Three wrist axes of our arm each start with the same small gear pair. We need the driving gear, 150 a year.

Its partner has 30 teeth, module 1, 20° pressure angle and a 10 mm face, with 25 mm between the axes. Your gear goes on a 10.02 mm seat; one sits on a motor's nose, where the seat is 10 mm long, and two on long shafts, where it is 15 mm long and the gear stands against a shoulder. Each seat has a key 3 mm wide and 8 mm long, standing 1.2 mm proud, at the middle of the gear's width. The housing leaves a round room 25 mm across.

The load is 1.8 N m at most, reversing all day, at up to 5,740 rpm in grease. Nothing but the fit holds the gear along its seat on the motor's nose.

With 25 mm centres and 30 teeth on the partner, 20 teeth are left. That gives 22 mm over the tips, 1.5 mm inside the room all round. The face is 10 mm wide, matching both the partner and the seat on the motor's nose.

The thin spot is over the keyway. Its floor lies 6.4 mm from the axis and the tooth roots at 8.75, so about 2.2 mm of steel remains at the keyway's corners. The key stays small for that reason, and the keyway is no deeper than the key needs plus 0.2 mm.

At 1.8 N m the teeth carry 180 N, with about 580 MPa of contact stress. Soft steel would pit under that, so the gear is 16MnCr5, hobbed and case-hardened. The bore is ground to 10 mm after hardening; its 0.02 mm of interference holds the gear along the seat while the key takes the torque.

The part in build123d (millimetres):

```python
"""Spur pinion."""

import math
from dataclasses import dataclass
from build123d import *

SNUG = 0.01
TIGHT = 0.02
BEARINGS = {"6205": (25, 52, 15), "6007": (35, 62, 14), "6001": (12, 28, 8), "3000": (10, 26, 12), "688": (8, 16, 5), "6808": (40, 52, 7)}
WAVE_WASHERS = {"6205": (51.6, 43.5, 0.6, 2.4), "6007": (61.6, 52, 0.6, 2.4), "6001": (27.6, 23, 0.3, 1.4)}  # outside, bore, strip, working height


@dataclass(frozen=True)
class Connector:
    """Angled flange socket with its plug: three phases and earth, and behind a barrier eight contacts for brake and encoder."""
    thread: int
    amps: int
    flange: int
    pitch: float  # of the flange's four screws
    screw: float
    hole: int  # under the flange, for its spigot and wires
    rise: int  # from the flange's seat to the plug's axis
    mouth: int  # from the flange's middle
    engaged: int
    plug: float
    plug_l: int

    screws = property(lambda c: corners(c.pitch, c.pitch))


M15 = Connector(15, 14, 25, 19.8, 2.5, 11, 16, 22, 10, 18.7, 42)


@dataclass(frozen=True)
class Motor:
    """AC servo motor. Its flange bears on z = 0, its body stands toward +z."""
    name: str
    stator: int
    stack: int
    rotor: int
    seat: int  # the shaft under the rotor
    body: int
    flange: int
    flange_t: int
    pcd: int
    bolt: int
    pilot: int
    pilot_h: int
    bearing: str
    seal: int
    nose: int
    nose_l: int
    nose_end: int
    key: tuple  # width, height, length, depth in the shaft
    tie: float
    cap: int
    brake: int
    brake_l: int
    brake_pcd: int
    brake_screw: float
    tail: int
    lengths: tuple  # of its flange, tie and brake screws
    brake_key: tuple
    socket: Connector
    lead_hole: int
    shrink: float  # the stator's interference, which centres it and takes its heat; it is gone at about 100 C
    pin: int  # takes the stator's torque, hot or cold
    bore: int = 0

    journal = property(lambda m: BEARINGS[m.bearing][0])
    race = property(lambda m: BEARINGS[m.bearing][1])
    race_w = property(lambda m: BEARINGS[m.bearing][2])
    journal_seat = property(lambda m: m.journal + SNUG)
    nose_seat = property(lambda m: m.nose + TIGHT * (1 if m.nose < 12 else 2))
    wave = property(lambda m: WAVE_WASHERS[m.bearing])
    wall = property(lambda m: 8 + m.race_w - m.pilot_h)  # inner face of the front wall
    end = property(lambda m: m.wall + m.stack + 10)  # the housing's rear face
    shield = property(lambda m: m.end + m.race_w)  # the shield's rear face
    tail_end = property(lambda m: m.shield + m.brake_l)  # the brake's rear face
    board = property(lambda m: m.tail_end + (14 if m.bore else 19))  # inner face of the cap's end
    fluted = property(lambda m: m.cap == m.body)  # its cap is as wide as its body, and has a flute for each tie screw
    cap_wall = property(lambda m: 6.5 if m.fluted else 3)
    cap_rim = property(lambda m: m.shield + (12 if m.fluted else 3))  # where the tie screws bear
    ties = property(lambda m: circle_of((m.stator + m.body) / 2, 4, 45))
    pin_z = property(lambda m: m.wall + 3 + m.stack // 2)
    bolts = property(lambda m: circle_of(m.pcd, 4, 45))
    brake_screws = property(lambda m: circle_of(m.brake_pcd, 3, 30))
    brake_hub = property(lambda m: m.tail + (12 if m.tail > 10 else 6))
    brake_key_z = property(lambda m: m.shield + 1 + m.brake_key[2] / 2)
    lead_y = property(lambda m: m.brake_pcd / 2 + 1)  # where the stator's leads pass the shield
    key_z = property(lambda m: m.nose_l / 2 - m.nose_end)


SMALL = Motor("Small", 46, 52, 26, 16, 56, 58, 7, 66, 4, 40, 3, "6001", 22, 10, 10, 25, (3, 3, 8, 1.8), 2.5, 56, 42, 22, 35, 2.5, 8, (14, 25, 25), (2, 2, 8, 1.2), M15, 5, 0.05, 3)
SPUR_MODULE = 1
SPUR_TEETH = (20, 30)
SPUR_W = 10
PX, NX, PY, NY, PZ, NZ = (Vector(v) for v in ((1, 0, 0), (-1, 0, 0), (0, 1, 0), (0, -1, 0), (0, 0, 1), (0, 0, -1)))
TURNED = []


def circle_of(pcd, count, start=0):
    """Points (u, v) of a bolt circle."""
    turns = [math.radians(start + 360 * k / count) for k in range(count)]
    return [(pcd / 2 * math.cos(t), pcd / 2 * math.sin(t)) for t in turns]


def corners(u, v):
    return [(a * u / 2, b * v / 2) for a in (-1, 1) for b in (-1, 1)]


def turned(outline):
    """Adds the solid of revolution about z with this half section of (diameter, z) points."""
    TURNED[:] = outline
    return revolve(half_section(outline), Axis.Z)


def half_section(outline):
    """Sketch of a turned piece's half section from (diameter, z) points."""
    with BuildSketch(Plane.XZ) as half:
        Polygon(*[(d / 2, z) for d, z in outline], align=None)
    return half.sketch


def keyway_top(d, key):
    return d / 2 - key[3] + key[1] + 0.2


def hub_keyway(d, key, z0, z1):
    add(Solid.make_box(keyway_top(d, key), key[0], z1 - z0, Plane((0, -key[0] / 2, z0))), mode=Mode.SUBTRACT)


def backlash(module):
    return 0.08 * module


def tooth_gaps(module, teeth):
    """Sketch of the ring that is cut away round an involute gear (20 degrees) with a tooth on +x."""
    pitch, angle = module * teeth / 2, math.radians(20)
    base, root, tip = pitch * math.cos(angle), pitch - 1.25 * module, pitch + module
    involute = lambda r: math.tan(a := math.acos(min(base / r, 1))) - a
    half = lambda r: (math.pi * module / 2 - backlash(module)) / (2 * pitch) + involute(pitch) - involute(r)
    radii = [root + (tip + 0.2 - root) * k / 4 for k in range(5)]
    flank = lambda middle, hand: [(r * math.cos(middle + hand * half(r)), r * math.sin(middle + hand * half(r))) for r in radii]
    with BuildSketch() as gaps:
        Circle(tip + 2)
        Polygon(*[p for k in range(teeth) for p in flank(2 * math.pi * k / teeth, -1) + flank(2 * math.pi * k / teeth, 1)[::-1]], align=None, mode=Mode.SUBTRACT)
    return gaps.sketch


def spur_gear(module, teeth, width, bore, hub=None):
    """Gear from z = 0, with a hub (diameter, length) below it."""
    tip = module * (teeth + 2)
    below = [(bore, -hub[1]), (hub[0], -hub[1]), (hub[0], 0)] if hub else [(bore, 0)]
    turned([*below, (tip - module, 0), (tip, module / 2), (tip, width - module / 2), (tip - module, width), (bore + 0.8, width), (bore, width - 0.4)])
    extrude(tooth_gaps(module, teeth), width, dir=PZ, mode=Mode.SUBTRACT)


with BuildPart() as pinion:
    spur_gear(SPUR_MODULE, SPUR_TEETH[0], SPUR_W, SMALL.nose)
    hub_keyway(SMALL.nose, SMALL.key, 0, SPUR_W)

result = pinion.part
```
